Our toy robot's arms need something to hang on. One part should cross the body from shoulder to shoulder, slid in from one side by the child who builds it, and hold both arms without glue.

Positions count from the part's own centre, x sideways and y up. The body's side panels occupy |x| = 18.5 to 21; each has an upright slot 2.65 mm wide and 10.9 mm high, centred at y = 0. Each arm lies flat against the part's front, with a round root of 5.5 mm radius centred at x = ±26, y = -0.6, cut flat at |x| = 21, where it bears on the side panel and keeps this part from sliding endways. A flat key, 2.5 mm thick and 5.1 mm high, comes through the arm at that same centre and must grip here too, over 2.5 mm of depth.

The arms weigh about 0.5 g each and carry nothing. They must not turn. Dry rooms, 50,000 robots a year, one part in each.

The part must pass through both side slots, grip there, and offer a keyed seat at each end. A straight strip of 2.5 mm plywood does it, cut by laser.

It is 11 mm high, so it presses into the 10.9 mm slots by its edges. Both ends are full half-rounds centred at x = ±26, which makes it 63 mm long. They guide it into the slots and match the radius of the arms' roots.

The key slots are 2.65 × 5 mm and sit 0.6 mm below the middle, where the arms put them. A flat key in a rectangular slot can't turn, so the arm's angle is fixed without a further part. At least 2.1 mm of wood remains round each slot.

Between the sides there is a round-ended window, 35.6 × 6.6 mm, with a 2.2 mm rail above and below. It stops 0.7 mm short of each side panel, so the beam is solid where the slots grip it.

CAD program (CadQuery, mm):

```python
"""Shoulder beam."""

import cadquery as cq

PLY = 2.5
SLOT = PLY + 0.15  # takes the thickest sheet; a tab grips by its cut edges
SHOULDER_X = 26
SHOULDER_R = 5.5
BEAM_RISE = 0.6
BEAM_WINDOW = (35.6, 6.6)
KEY_TAB = 5

beam = (
    cq.Workplane("XY")
    .slot2D(2 * SHOULDER_X + 2 * SHOULDER_R, 2 * SHOULDER_R)
    .slot2D(*BEAM_WINDOW)
    .pushPoints([(side * SHOULDER_X, -BEAM_RISE) for side in (-1, 1)])
    .rect(SLOT, KEY_TAB)
    .extrude(PLY)
)

result = beam
```
